Background: a fitter guides cables through a robot's hollow lower arm by way of a hand window in its side. This part closes that window.

- Window: 64 mm in diameter.
- Round it is a flat machined face, 108 mm in diameter, with four M5 holes equally spaced on an 86 mm circle.
- It carries no working load, only knocks, and must keep trimming dust off the cables.
- It comes off for cable work and goes back many times.
- 1,500 a year.

Nothing loads this cover, so it can be a plain disc of 1.9 mm S235, laser-cut, deburred and painted. A drawn or moulded cap would need a tool and do no more.

The disc is 104 mm across. It laps the window by 20 mm all round, which gives dust a long way in, and its edge stays 2 mm inside the machined face. About 6 mm of metal remains outside each screw hole. The four holes are 5.5 mm, so the cover drops onto its M5 screws in any of four positions.

The model, in CadQuery:

```python
"""Arm cover."""

import cadquery as cq

THIN = 1.9
CLEAR = {3: 3.4, 4: 4.5, 5: 5.5, 6: 6.6, 8: 9, 10: 11, 12: 13.5, 20: 22}

ARM_COVER_D = 104

result = (
    cq.Workplane("XY")
    .circle(ARM_COVER_D / 2)
    .polarArray(86 / 2, 45, 360, 4)
    .circle(CLEAR[5] / 2)
    .extrude(THIN)
)
```
